The handle is the pipette's grip and carries every other part; we need 20,000 a year. Z starts at its lower face, distances at the plunger's axis (mm).

- Below: an M19 × 1 nut clamps the shaft's 17.5 flange at Z −8; a 10.6 piston cap passes through.
- Frame, lowered in: 16 across at its foot (Z 2.6), 20.3 at Z 84; rear key 7.4 wide; 2.2 screw from below, 13.4 behind.
- Magnet holder: 13.6 foot lands at Z 2.6.
- Speed slider: radius 8.15–9.6, Z 8–23.3; tab at Z 19.3 sweeps 85° round one side.
- Front: 7 × 17 window at Z 57; 15-wide trigger, Z 72–93.3, which pivots behind the wall at Z 70.5.
- Ejector: 3 mm rod and arm 18.8 behind; clip stops at Z 23.5, spring stands at Z 26; button skirt, 16.6 wide, stops at Z 74.

It hangs on the index finger. Plunger or ejector may take 30 N. Wiped with ethanol.

One PC-ABS moulding can hold all these seats in line. Its two halves part on the middle plane, long cores draw up and down, and one slide draws to the front. The window and trigger openings therefore both widen forward, and the frame's bore has 0.55° of draft. 

The passage narrows to 12.2 mm below Z 2.6. That leaves a shoulder for the frame and the magnet holder's foot. A 30 N push bears on π × (6.8² − 6.1²) = 28 mm², about 1 MPa.

A 2.5 mm deck crosses the rear room. The frame's screw and the ejector's clip bear on its underside, and the ejector's spring stands on top. Above it the room steps outward at Z 74, so a hard push on the ejector button ends on the handle.

From Z 85 the front flares into a hook reaching 30.5 mm from the axis, 18 mm beyond the neck, so the index finger can carry the pipette.

The part in CadQuery (millimetres):

```python
"""Handle."""

from math import radians, tan
import cadquery as cq

DRAFT = tan(radians(0.55))
ROD_D = 3
CYLINDER_END = 2.6
FOOT = [(-12, 0), (-10.4, 6), (-6, 10.4), (0, 12), (6, 10.9), (13, 8.3), (19, 5.6), (22.9, 3.2), (24.3, 0)]
NECK = [(-12.5, 0), (-10.8, 6.3), (-6.2, 10.9), (0, 12.6), (7, 12.2), (15, 10.8), (22.5, 8.8), (27.5, 5.2), (29.3, 0)]
HOOK = [(-30.5, 0), (-28, 7.5), (-21, 13.5), (-10, 16.7), (1, 15.3), (8, 11.8), (12.5, 7.8), (15, 4), (16, 0)]
FLARE = [(85, 0), (88, 0.04), (90.5, 0.14), (92.3, 0.32), (93.4, 0.6), (94.1, 0.92)]  # height, share of the way from neck to hook
RIM, CREST = [(94.25, 0.965), (94.5, 0.99), (94.8, 1)], [(-0.75, 1), (-0.4, 0.988), (-0.15, 0.96), (0, 0.9)]  # the same, round the rim and under the sloping top
SHOULDER_Z, NECK_X, TOP_Z, TOP_SLOPE = FLARE[0][0], 11.6, 96.6, 3.5
SPIGOT_D = 19
SPIGOT_L = 8
LEDGE_Z = 8
LEDGE_R = 9.6
KEYWAY_W = 7.6
DECK_Z = 23.5
DECK_TOP = 26
FIXING_X = 13.4
WINDOW_Z, WINDOW_W, WINDOW_H = 57, 7, 17
SLOT_Z, SLOT_H, SLOT_ENDS = 19.3, 5.6, (-56, 29)  # degrees from the -Y side toward the back
TRIGGER_W, SILL_Z, TRIGGER_TOP = 15, 71.7, 93.3
TIP_DEPTH = 5.5
TIP_GAP = 1.5
EJECT = TIP_GAP + TIP_DEPTH + 2
EJECTOR_X = 18.8
SKIRT_Z = 83


def turned(*profile, start=0, arc=360):
    """Revolves an outline of (radius, z) about Z."""
    body = cq.Workplane("XZ").polyline(profile).close().revolve(arc, (0, 0, 0), (0, 1, 0))
    return body.rotate((0, 0, 0), (0, 0, 1), start)


def loft(sections, ruled=False):
    return cq.Workplane(obj=cq.Solid.makeLoft(sections, ruled))


def taper(plane, *rows):
    """A drafted block through rectangles of (offset from the plane, u0, u1, v0, v1)."""
    sections = [
        cq.Workplane(plane).workplane(offset=at).polyline([(u0, v0), (u1, v0), (u1, v1), (u0, v1)]).close().val()
        for at, u0, u1, v0, v1 in rows
    ]
    return loft(sections, ruled=True)


def oval(half, z):
    """A smooth section of the handle, from its half outline."""
    points = half + [(x, -y) for x, y in half[-2:0:-1]]
    spline = cq.Edge.makeSpline([cq.Vector(x, y, z) for x, y in points[5:] + points[:5]], periodic=True)
    return cq.Wire.assembleEdges([spline])


def dee(z, front, half, back, r):
    """A section of the ejector's room: flat in front, narrowing to a round back."""
    outline = (
        cq.Workplane("XY", origin=(0, 0, z))
        .moveTo(front, half)
        .lineTo(back - 0.8 * r, r)
        .tangentArcPoint((back - 0.8 * r, -r), relative=False)
        .lineTo(front, -half)
        .close()
    )
    face = cq.Face.makeFromWires(outline.val())
    corners = cq.Workplane(obj=face).vertices("<X").vals()
    return face.fillet2D(1.2, corners).outerWire()


def flared(share):
    return [(x + (u - x) * share, y + (v - y) * share) for (x, y), (u, v) in zip(NECK, HOOK)]


def bore_r(z):
    return LEDGE_R + (z - LEDGE_Z) * DRAFT


def handle_grip():
    return loft([oval([(0.985 * x, 0.975 * y) for x, y in FOOT], 0), oval(FOOT, 0.4), oval(NECK, SHOULDER_Z)], ruled=True)


def handle_head():
    """The handle's top, which flares into the finger hook."""
    top = cq.Location((0, 0, TOP_Z), (0, 1, 0), TOP_SLOPE)
    flare = [oval(flared(share), z) for z, share in FLARE]
    rim = [oval(flared(share), z) for z, share in RIM]
    crest = [oval(flared(share), z).moved(top) for z, share in CREST]
    step = (
        cq.Workplane("XZ", origin=(0, 20, 0))
        .polyline([(NECK_X, 84), (NECK_X - 0.15, 95), (6, 96.8), (6, 101), (35, 101), (35, 84)])
        .close()
        .extrude(40)
        .edges(cq.selectors.NearestToPointSelector((NECK_X, 0, 95)))
        .fillet(3)
    )
    recess = (  # label recess
        cq.Workplane("XY", origin=(-20.5, 0, 96))
        .ellipse(5, 7.5)
        .workplane(offset=4)
        .ellipse(5.3, 7.8)
        .loft()
    )
    return loft(flare).union(loft([flare[-1], *rim, *crest], ruled=True)).cut(step).cut(recess)


def handle_outside():
    """Grip, hook and threaded spigot, with the slider's slot and scale."""
    grip, z0, z1 = handle_grip(), SLOT_Z - SLOT_H / 2, SLOT_Z + SLOT_H / 2

    marks = cq.Workplane()  # from minus to plus
    for x, w, h in ((-8, 0.6, 2.6), (-4.8, 0.6, 1), (-1.5, 0.6, 1.2), (2, 0.6, 1.4), (7.5, 0.6, 2.4), (7.5, 2.4, 0.6)):
        marks = marks.union(cq.Workplane(origin=(x, -10, SLOT_Z - 6.4)).box(w, 8, h))
    core = grip.val().scale(0.965).translate(cq.Vector(0, 0, SLOT_Z * (1 - 0.965)))
    marks = marks.cut(cq.Workplane(obj=core))

    # rounds the shoulder behind the neck
    edge = taper("XY", (SHOULDER_Z - 1.2, NECK_X + 0.2, 35, -20, 20), (SHOULDER_Z + 0.1, NECK_X + 0.2, 35, -20, 20))
    shoulder = [
        oval([(NECK_X + (x - NECK_X) * (1 + size) / 2, y * size) for x, y in NECK], SHOULDER_Z + z)
        for z, size in ((-1.2, 1.01), (-0.35, 0.98), (0.1, 0.91))
    ]
    edge = edge.cut(loft(shoulder, ruled=True))

    spigot = turned((0, 1), (SPIGOT_D / 2, 1), (SPIGOT_D / 2, 0.8 - SPIGOT_L), (8.6, -SPIGOT_L), (0, -SPIGOT_L))
    slot = turned(
        (9, z0), (9.9, z0), (14, z0 - 2), (14, z1 + 0.8), (9.9, z1), (9, z1),
        start=SLOT_ENDS[0] - 90, arc=SLOT_ENDS[1] - SLOT_ENDS[0],
    )
    slot_end = taper("XZ", (8.9, 4, 7.8, z0 - 0.1, z1 + 0.1), (12.2, 4, 10, z0 - 1.8, z1 + 0.7))
    return grip.cut(marks).cut(edge).union(spigot).cut(slot).cut(slot_end).union(handle_head())


def upper_room():
    """The frame's bore and keyway, and the ejector's room above the deck"""
    rest, half = SKIRT_Z - EJECT, KEYWAY_W / 2
    room = (
        turned((0, -SPIGOT_L), (6, -SPIGOT_L), (6.1, CYLINDER_END), (8.05, CYLINDER_END), (8.1, LEDGE_Z), (LEDGE_R, LEDGE_Z), (bore_r(100), 100), (0, 100))
        .union(loft([dee(DECK_TOP, 12.3, 7, 23.8, 4.3), dee(rest, 11.8, 8.2, 26.2, 6)]))
        .union(loft([dee(rest, 11.75, 8.6, 27.2, 6.6), dee(86, 11.65, 8.72, 27.3, 6.7)]))
        .union(taper("XY", (DECK_TOP, 5, 14, 0.2 - half, half - 0.2), (100, 5, 14, -half - 0.5, half + 0.5)))
    )
    for x, d in ((EJECTOR_X, ROD_D + 0.2), (FIXING_X, 2.4)):
        room = room.union(cq.Workplane(origin=(x, 0, DECK_Z)).circle(d / 2).extrude(DECK_TOP - DECK_Z))
    return room


def lower_room():
    return loft([dee(-1, 10.8, 7.5, 23, 3.6), dee(DECK_Z, 11.1, 7.15, 22.75, 3.35)])


def front_openings():
    """For the trigger, and the bevelled one for the window."""
    t, w, z0, z1 = TRIGGER_W / 2 + 0.2, WINDOW_W / 2, WINDOW_Z - WINDOW_H / 2, WINDOW_Z + WINDOW_H / 2
    trigger = taper("YZ", (-5, -t, t, SILL_Z, TRIGGER_TOP + 0.1), (-32, -t - 0.3, t + 0.3, SILL_Z - 0.3, TRIGGER_TOP + 0.37))
    window = taper("YZ", (-8, -w, w, z0, z1), (-11, -w, w, z0, z1), (-13, -w - 2, w + 2, z0 - 3, z1 + 2), (-32, -w - 3, w + 3, z0 - 4, z1 + 3))
    return trigger.union(window)


result = handle_outside().cut(upper_room()).cut(lower_room()).cut(front_openings())
```
